- Holds the stator and front bearing of a small servo motor. Datum: the face against the gearbox, with depths measured away from it.
- Gearbox: 51 mm flange, 3 mm thick, with a 22 mm recess 2.5 deep. Three M2.5 × 8 come from its side on a 46 mm circle.
- Stator: 40 mm across, 12 long, front face at depth 9.5, bonded in. Windings 37 mm across stand out 3.6 mm at each end. The air gap to the rotor is 0.4 mm.
- Front bearing: 15 × 5 mm, from depth 4 to 1 mm inside the gearbox recess, a sliding fit.
- Rear shield: seats at depth 34, with a 40 mm spigot 1.5 long and three M2.5 in line with the others.
- Three phase leads and a sensor lead leave on opposite sides at the rear.
- Room: 53 mm across.
- Torque 0.15 N m, winding heat, 5,000 rpm. 300 a year.

With 0.4 mm of air between rotor and stator, the stator bore and bearing seat must share one axis. I bore both in one chucking, after the outside is turned. 6061 suits the lathe and carries heat away from the windings.

The stator bore is 40.05 mm, which leaves a thin film for the bond. It ends in a 0.5 mm shoulder that sets the stator's depth. Beyond it the bore is 39 mm and clears the windings. The bearing seat runs partly inside the 22 mm spigot, which saves length. A lip with an 11 mm hole backs the outer ring only.

The body is 43 mm across, a wall of about 1.5 mm. Flanges of 51 mm, 4 mm thick, stand at both ends for the M2.5 threads. The screw circle lies just outside the body, so one drilling line passes through both flanges without cutting the wall. A notch 10 mm wide and 6.5 deep, milled across the rear end, lets the leads out on both sides.

The part in build123d (millimetres):

```python
"""Motor housing."""

from math import cos, dist, radians, sin
from build123d import *

EDGE = 0.3  # broken edges and small lead-ins
SPIGOT_PLAY = 0.04
FLOAT_PLAY = 0.02
GEARBOX_PILOT = 22
STATOR_D = 40
MOTOR_D, MOTOR_L, MOTOR_FRONT, MOTOR_SPIGOT_H = 43, 34, 4, 2
MOTOR_FLANGE_D, MOTOR_FLANGE_T, MOTOR_PCD, MOTOR_SCREW_ANGLES = 51, 4, 46, (60, 180, 300)
STACK_DEPTH = 9.5
WINDING_ROOM = 39
BOND_GAP = 0.05
NOTCH_W, NOTCH_H = 10, 6.5  # for the phase leads and the Hall lead
MOTOR_BEARING = (6, 8.9, 15, 5)
MOTOR_LIP_D = 11
SHAFT_D, _, MOTOR_SEAT_D, MOTOR_SEAT_W = MOTOR_BEARING
UP = (Align.CENTER, Align.CENTER, Align.MIN)


def around(radius, *angles):
    return [(radius * cos(radians(a)), radius * sin(radians(a))) for a in angles]


MOTOR_SCREWS = around(MOTOR_PCD / 2, *MOTOR_SCREW_ANGLES)


def drill(spots, d, start, end):
    """Upright holes from one height to another."""
    with Locations(*[(x, y, (start + end) / 2) for x, y in spots]):
        Cylinder(d / 2, abs(end - start), mode=Mode.SUBTRACT)


def chamfered(corners):
    """The points of a half section from its corners (r, z) or (r, z, chamfer)."""
    points = []
    for before, (r, z, *size), after in zip([corners[-1], *corners], corners, [*corners[1:], corners[0]]):
        steps = [(n, size[0] / dist((r, z), n[:2])) for n in (before, after)] if size else [(before, 0)]
        points += [(r + (n[0] - r) * t, z + (n[1] - z) * t) for n, t in steps]
    return points


def turn(corners):
    """Adds a half section, revolved about z."""
    with BuildSketch(Plane.XZ) as section:
        with BuildLine():
            Polyline(*chamfered(corners), close=True)
        make_face()
    revolve(section.sketch, Axis.Z)


FLOAT_R = (MOTOR_SEAT_D + FLOAT_PLAY) / 2
MOTOR_OUTSIDE = [((GEARBOX_PILOT - SPIGOT_PLAY) / 2, MOTOR_SPIGOT_H, EDGE), ((GEARBOX_PILOT - SPIGOT_PLAY) / 2, 0), (MOTOR_FLANGE_D / 2, 0, EDGE),
                 (MOTOR_FLANGE_D / 2, -MOTOR_FLANGE_T), (MOTOR_D / 2, -MOTOR_FLANGE_T), (MOTOR_D / 2, MOTOR_FLANGE_T - MOTOR_L),
                 (MOTOR_FLANGE_D / 2, MOTOR_FLANGE_T - MOTOR_L), (MOTOR_FLANGE_D / 2, -MOTOR_L, EDGE)]
MOTOR_INSIDE = [((STATOR_D + BOND_GAP) / 2, -MOTOR_L, EDGE), ((STATOR_D + BOND_GAP) / 2, -STACK_DEPTH), (WINDING_ROOM / 2, -STACK_DEPTH),
                (WINDING_ROOM / 2, -MOTOR_FRONT), (FLOAT_R, -MOTOR_FRONT, EDGE), (FLOAT_R, MOTOR_SEAT_W - MOTOR_FRONT),
                (MOTOR_LIP_D / 2, MOTOR_SEAT_W - MOTOR_FRONT), (MOTOR_LIP_D / 2, MOTOR_SPIGOT_H)]

with BuildPart() as housing:
    turn(MOTOR_OUTSIDE + MOTOR_INSIDE)
    drill(MOTOR_SCREWS, 2.5, 0, -MOTOR_L)
    with Locations((0, 0, -MOTOR_L)):
        Box(NOTCH_W, MOTOR_FLANGE_D, NOTCH_H, align=UP, mode=Mode.SUBTRACT)

result = housing.part
```
